- Right leg of a router's gantry: joins the cross beam to the rollers that run in the base.
- Datum: the cross screw's axis at the inner face; x to the rear, y up.
- Beam end on the inner face, M5 threads at (0, ±38.5), with some tenths of scatter.
- The cross screw ends in a 16 × 5 mm bearing at (0, 0) that takes 175 N both ways.
- The base's screw runs front to back at (-52, -241), 10 mm inside the inner face. Its nut has an 8 mm spigot, 6 long, and an M5 thread.
- Four rollers on M5 axles at 25.5 before and behind that nut and 15 above and below. The upper two must be set upward by up to 1 mm.
- The leg passes through a slot from 1.2 inside the inner face to 13.2 outside it.
- A home pin with an M4 shank enters from the rear at y -232; its shoulder is at x -13.
- 50 N sideways at the head in the worst case. 500 a year, painted.

The slot leaves room for a 12 mm plate, and 12 mm is also what the nut's 6.5 mm deep seat needs with metal left behind it. We mill the leg from 6061. Bearing seat, roller holes and nut seat are cut from the inner face in one clamping, because they set the two screws' distance and squareness.

The foot stands 52 mm forward of the head, so the plate leans. It is 78 mm wide at the foot to carry the rollers and 52 mm at the head. With the full 50 N on this leg, bending beside the adjuster windows is 50 × 218 / (62 × 12² / 6) = 7 MPa.

The lower rollers sit in fitted 5.1 mm holes. The upper ones have slots 8 × 10 mm, each with a window above for the screw that draws the roller upward. The plate under each adjuster's head is milled to 11.5 mm and masked from paint on both faces, so the adjuster, 11.6 mm long under its head, can slide with only 0.1 mm of play. One beam hole is round and the other slotted. The home pin's thread is cut into the rear edge in a jig.

The model, in build123d:

```python
"""Right upright. z = 0 is the inner face."""

import math
from build123d import *

y_screw_z = 49
x_screw_z = 290
foot_ahead = 52  # middle of the uprights' feet in front of the X screw
clear = {3: 3.4, 4: 4.5, 5: 5.5}  # clearance holes
fitted_d, port_play = 5.1, 1  # holes in which an M5 locates a roller or an extrusion, and the slot of an extrusion's second screw
core = {3: 2.5, 4: 3.3, 5: 4.2, 8: 6.8}  # tap drills
edge_break = 0.5
cutter_r = 3.5  # inside corners of the milled plates
bearing_d = 16
bearing_w = 5
bearing_seat_d = bearing_d - 0.01  # N7
bearing_relief_d, bearing_relief = 12, 5.6  # room behind the inner ring
retainer_r, retainer_thread = 10.8, 5.5  # two M3 screws hold in a bearing that takes thrust
retainer_seat_d, retainer_seat = 8, 0.2  # sunk under their washers and masked with the bearing's seat, so that the washers land on its outer ring first
rib_reach = 14  # roller axis to rib axis
adjuster_grip = 11.5
adjuster_seat_w, adjuster_seat_len = 15, 20  # the seat in which the head slides
slot_w, slot_len, neck_end, window_len, key_window_len, window_r = 8, 10, 8, 8, 24, 1.6
nut_seat_d = 8
nut_seat_h = 6.5
y_switch_z = 9
trip_shank = 7
upright_t, head_half, foot_half, foot_below, foot_r = 12, 26, 39, 25, 6
head_top, front_knee, rear_knee, foot_knee = 50, -55, -91, -186
crest_top = 54
y_rollers = (25.5, 15)  # half spacing along and across the track
x_rollers = (27, 24.5)
beam_rib_z = x_rollers[1] + rib_reach
foot_z = y_screw_z - x_screw_z


def retainers(places):
    return [(x, y + s * retainer_r) for x, y in places for s in (-1, 1)]


beam_screws = [(0, s * beam_rib_z) for s in (-1, 1)]
foot_nut = (-foot_ahead, foot_z)
foot_fixed, foot_adjusted = ([(-foot_ahead + s * y_rollers[0], foot_z + z) for s in (-1, 1)] for z in (-y_rollers[1], y_rollers[1]))
beam_ports = [beam_screws[::-1]]
UP = (Align.CENTER, Align.CENTER, Align.MIN)


def outline(corners):
    """A face through corners (x, y) or (x, y, radius)."""
    with BuildSketch() as sketch:
        Polygon(*[c[:2] for c in corners], align=None)
        for x, y, r in (c for c in corners if len(c) > 2):
            fillet(sketch.vertices().sort_by_distance((x, y, 0))[0], r)
    return sketch.sketch


def prism(sketch, axis, start, end, mode=Mode.ADD):
    """Extrudes a sketch along an axis; it is drawn in the other two, in the order x, y, z."""
    plane, way = {"X": (Plane.YZ.offset(start), (1, 0, 0)), "Y": (Plane.XZ.offset(-start), (0, 1, 0)), "Z": (Plane.XY.offset(start), (0, 0, 1))}[axis]
    extrude(plane * sketch, amount=end - start, dir=way, mode=mode)


def holes(places, d, start, end, axis="Z"):
    """Round holes along an axis, between two levels."""
    with BuildSketch() as sketch:
        with Locations(*places):
            Circle(d / 2)
    prism(sketch.sketch, axis, min(start, end), max(start, end), Mode.SUBTRACT)


def plate(sketch, t):
    """A milled plate with the edges of its outline broken."""
    with BuildPart() as part:
        prism(sketch, "Z", 0, t)
        chamfer(part.edges().group_by(Axis.Z)[0] + part.edges().group_by(Axis.Z)[-1], edge_break)
    return part.part


def seat(places, d, face, depth):
    """Bores with a lead-in; depth is signed from the face."""
    way = math.copysign(edge_break, depth)
    holes(places, d, face, face + depth)
    with Locations(*[Plane((x, y, face + way), z_dir=(0, 0, -way)) for x, y in places]):
        Cone(d / 2, d / 2 + edge_break, edge_break, align=UP, mode=Mode.SUBTRACT)


def bearing_seats(places, face, way):
    seat(places, bearing_seat_d, face, way * bearing_w)
    holes(places, bearing_relief_d, face, face + way * bearing_relief)


def thrust_seats(places, face, way, t):
    """Seats of the bearings that take a screw's thrust both ways, with the threads of their retaining screws."""
    bearing_seats(places, face, way)
    holes(places, bearing_relief_d, 0, t)
    holes(retainers(places), retainer_seat_d, face, face + way * retainer_seat)
    holes(retainers(places), 3, face, face + way * retainer_thread)
    holes(retainers(places), core[3], face, face + way * (retainer_thread + 1))


def port_slots(pairs):
    with BuildSketch() as sketch:
        for first, second in pairs:
            with Locations(second):
                SlotCenterToCenter(port_play, fitted_d, rotation=90 if first[0] == second[0] else 0)
    return sketch.sketch


def port_holes(pairs, t):
    holes([first for first, _ in pairs], fitted_d, 0, t)
    prism(port_slots(pairs), "Z", 0, t, Mode.SUBTRACT)


def nut_seat(place, face, way, t):
    seat([place], nut_seat_d, face, way * nut_seat_h)
    holes([place], clear[5], 0, t)


def adjuster_openings(places, angle, window):
    """Slot for an adjuster, slit for its draw screw, and window for the screw's head; angle 0 draws toward +y."""
    with BuildSketch() as sketch:
        with Locations(*[Location(p, angle) for p in places]):
            SlotOverall(slot_len, slot_w, rotation=90)
            Rectangle(clear[3], neck_end + 1, align=(Align.CENTER, Align.MIN))
            add(outline([(-slot_w / 2, neck_end, window_r), (slot_w / 2, neck_end, window_r),
                         *[(s * slot_w / 2, neck_end + window, window_r if window == window_len else 3.9) for s in (1, -1)]]))
    return sketch.sketch


def adjuster_seats(places, angle):
    with BuildSketch() as sketch:
        with Locations(*[Location(p, angle) for p in places]):
            SlotOverall(adjuster_seat_len, adjuster_seat_w, rotation=90)
    return sketch.sketch


def upright_outline(crown):
    low, front, rear = foot_z - foot_below, -foot_ahead - foot_half, -foot_ahead + foot_half
    return outline([(-head_half, head_top, 12), (-head_half, front_knee, 20), (front, foot_knee, 20), (front, low, foot_r), (rear, low, foot_r),
                    (rear, foot_knee, cutter_r), (head_half, rear_knee, 20), *crown])


def right_upright_outline():
    return upright_outline([(head_half, head_top, 10), (9, head_top, cutter_r), (6, crest_top, 3), (-8, crest_top, 3), (-11, head_top, cutter_r)])


def upright_fixings(inner_face, way):
    port_holes(beam_ports, upright_t)
    holes(foot_fixed, fitted_d, 0, upright_t)
    prism(adjuster_openings(foot_adjusted, 0, key_window_len), "Z", 0, upright_t, Mode.SUBTRACT)
    prism(adjuster_seats(foot_adjusted, 0), "Z", *sorted(inner_face + way * z for z in (adjuster_grip, upright_t)), Mode.SUBTRACT)
    nut_seat(foot_nut, inner_face, way, upright_t)


rear, trip = -foot_ahead + foot_half, [(foot_z + y_switch_z, upright_t / 2)]
with BuildPart() as part:
    add(plate(right_upright_outline(), upright_t))
    upright_fixings(0, 1)
    thrust_seats([(0, 0)], 0, 1, upright_t)
    holes(trip, 4, rear - trip_shank - 1.5, rear, "X")
    holes(trip, core[4], rear - trip_shank - 3, rear, "X")

result = part.part
```
